Design the upper guide of a jack's ram, which also keeps low-pressure oil in and grit out. Heights are from the shoulder it rests on. It fits a 69 mm steel seat that is straight for 16.5 mm and opens to 70 mm at 18 mm. A round snap ring of 3.2 mm wire, in a 70 mm bore, holds it down; the wire is centred at 27.1 mm. The chromed ram through it measures 58.04 mm. The ram's flange may meet the underside as a last stop, after the pressure has been let off. An off-centre load tilts the ram with 1,780 N·m, and at full lift the lower guide's middle is 18.6 mm below the shoulder. Stock seals are wanted: O-rings 58 × 2.5 and 65 × 2, and a wiper 58 × 66 × 5/6.5. 3,000 a year.

Ductile iron runs well on chrome and is strong enough to carry the tilt, so the gland is turned from it and blackened. Bore and outside are cut in one chucking to keep them true to each other. It is 25.5 mm long, so its top is level with the wire's underside.

The bore is 58.12 mm, 0.08 mm over the ram. The main guiding land runs from 5.5 to 14.5 mm. Its middle is 28.6 mm from the lower guide's, so it takes 1,780 / 28.6 = 62 kN, or 119 MPa on 58 × 9 mm.

The ram's O-ring lies below that land and the wiper above it. The outer O-ring is at 7 to 9.7 mm, clear of the ram's ring at 2.2 to 5.5 mm, so the two grooves don't thin the same section. It stays within the straight part of the seat.

A 0.9 mm chamfer on the top edge meets the snap ring's wire from inside. If the ram pushes the gland up, it presses the wire outwards into its groove.

The part in CadQuery (millimetres):

```python
"""Gland."""

import cadquery as cq

EDGE = 0.5  # usual chamfer
COLLAR_D = 81
GLAND_SEAT = 69
RAM_D = 58
CHROME = 0.02
STUB_D = 50
RUNNING = 0.08
GLAND_L, GLAND_EDGE, GLAND_RECESS = 25.5, 0.9, 64
ROD_GROOVE = (62.1, 2.2, 5.5)
GLAND_GROOVE = (65.7, 7, 9.7)
WIPER_GROOVE, WIPER_LIP = (66, 14.5, 19.5), (62.3, 20.5)  # wiper 58 x 66 x 5/6.5
GLAND_BORE = RAM_D + 2 * CHROME + RUNNING


def ring(outer, inner, start, end):
    """A plain ring about z; taken away, it leaves a groove."""
    return (
        cq.Workplane("XY", origin=(0, 0, start))
        .circle(outer / 2)
        .circle(inner / 2)
        .extrude(end - start)
    )


outer, inner = GLAND_SEAT - RUNNING, GLAND_BORE
gland = (
    ring(outer, inner, 0, GLAND_L)
    .faces(">Z").edges(cq.selectors.RadiusNthSelector(-1))
    .chamfer(GLAND_EDGE)  # hoops the stop ring in its groove
    .faces("<Z").edges()
    .chamfer(EDGE)
)
for groove in (
    ring(ROD_GROOVE[0], STUB_D, *ROD_GROOVE[1:]),
    ring(COLLAR_D, *GLAND_GROOVE),
    ring(WIPER_GROOVE[0], STUB_D, *WIPER_GROOVE[1:]),
    ring(WIPER_LIP[0], STUB_D, WIPER_GROOVE[2], GLAND_L),
    ring(GLAND_RECESS, STUB_D, WIPER_LIP[1], GLAND_L),
):
    gland = gland.cut(groove)

result = gland
```
